This is the operator's face of a control box on a seam welder. The open box measures 380 × 215 mm, and six pillars with M5 threads stand level with its rim, at 0 and ±178 mm across and ±90 mm up from the centre. The face must carry nine standard 22 mm controls with 29 mm heads, worked in gloves. It also carries a display with a 98 × 34 mm window, whose frame of 118 × 46 mm is glued on from behind, and a glued keypad of 130 × 104 mm, whose flat tail leaves at the keypad's centre and is under 20 mm wide. Welding dust and firm pushes are normal. Twenty a year are needed.

Everything the operator touches sits on one flat plate, so the layout comes first. The nine controls stand in a 3 × 3 field on the left, 63 to 65 mm apart across and 52 to 55 mm up. Between the 29 mm heads there is at least 23 mm for a gloved finger. Display and keypad share the right half, both centred 97 mm from the middle.

The plate is 2 mm DC01, 380 × 215 mm, the same as the box. It needs no bends, because pillars at the corners and in the middle of both long edges support it against pushing.

Laser cutting makes all openings in one go. The control holes are 22.5 mm. The display's window is 99 × 35 mm, which leaves 0.5 mm all round. A slot of 3 × 20 mm under the keypad takes its tail, so the keypad itself covers the opening. Six 5.5 mm holes take the M5 screws. The corners are rounded to 4 mm, and the plate is painted.

CAD program (FreeCAD, mm):

```python
"""Console panel."""

import FreeCAD as App
import Part
from FreeCAD import Vector

CONSOLE = (380, 215, 90)
PANEL_T = 2
CONSOLE_POSTS = (178, 90)
BUTTON_X, BUTTON_Z, BUTTON_HOLE, DISPLAY, CONSOLE_DISPLAY = (-165, -100, -37), (47, -5, -60), 22.5, (98, 34), (97, 54)
CONSOLE_KEYPAD = (97, -26)
CLEAR = {3: 3.4, 4: 4.5, 5: 5.5, 6: 6.6, 8: 9, 10: 11, 12: 13.5, 16: 17.5}
UP = Vector(0, 0, 1)
BOTH = (-1, 1)


def span(ends):
    return ends[1] - ends[0]


def about(width, centre=0):
    return centre - width / 2, centre + width / 2


def row(count, pitch, centre=0):
    return [centre + (k - (count - 1) / 2) * pitch for k in range(count)]


def level(points, z):
    return [Vector(x, y, z) for x, y in points]


def block(xs, ys, zs, r):
    box = Part.makeBox(span(xs), span(ys), span(zs), Vector(xs[0], ys[0], zs[0]))
    upright = [e for e in box.Edges if e.BoundBox.ZLength > span(zs) / 2]
    return box.makeFillet(r, upright)


def holes(d, points, depth, way=UP):
    """Holes into the face that looks along way."""
    return [Part.makeCylinder(d / 2, depth, p, way * -1) for p in points]


def slots(width, length, points, t):
    cutters = []
    for x, y in points:
        (x0, x1), (y0, y1) = about(length, x), about(width, y)
        a, b, c, d = level([(x0, y0), (x1, y0), (x1, y1), (x0, y1)], 0)
        wire = Part.Wire([
            Part.LineSegment(a, b).toShape(),
            Part.Arc(b, Vector(x1 + width / 2, y, 0), c).toShape(),
            Part.LineSegment(c, d).toShape(),
            Part.Arc(d, Vector(x0 - width / 2, y, 0), a).toShape(),
        ])
        cutters.append(Part.Face(wire).extrude(UP * t))
    return cutters


PILLARS = [(x, s * CONSOLE_POSTS[1]) for x in row(3, CONSOLE_POSTS[0]) for s in BOTH]
BUTTONS = [(x, z) for z in BUTTON_Z for x in BUTTON_X]

panel = block(about(CONSOLE[0]), about(CONSOLE[1]), (0, PANEL_T), 4)
cutters = holes(CLEAR[5], level(PILLARS, PANEL_T), PANEL_T)
cutters += holes(BUTTON_HOLE, level(BUTTONS, PANEL_T), PANEL_T)  # 22 mm controls to IEC 60947-5-1
cutters.append(block(about(DISPLAY[0] + 1, CONSOLE_DISPLAY[0]), about(DISPLAY[1] + 1, CONSOLE_DISPLAY[1]), (0, PANEL_T), 1))
cutters += slots(3, 17, [CONSOLE_KEYPAD], PANEL_T)  # for the keypad's tail

result = panel.cut(cutters)
Part.show(result)
```
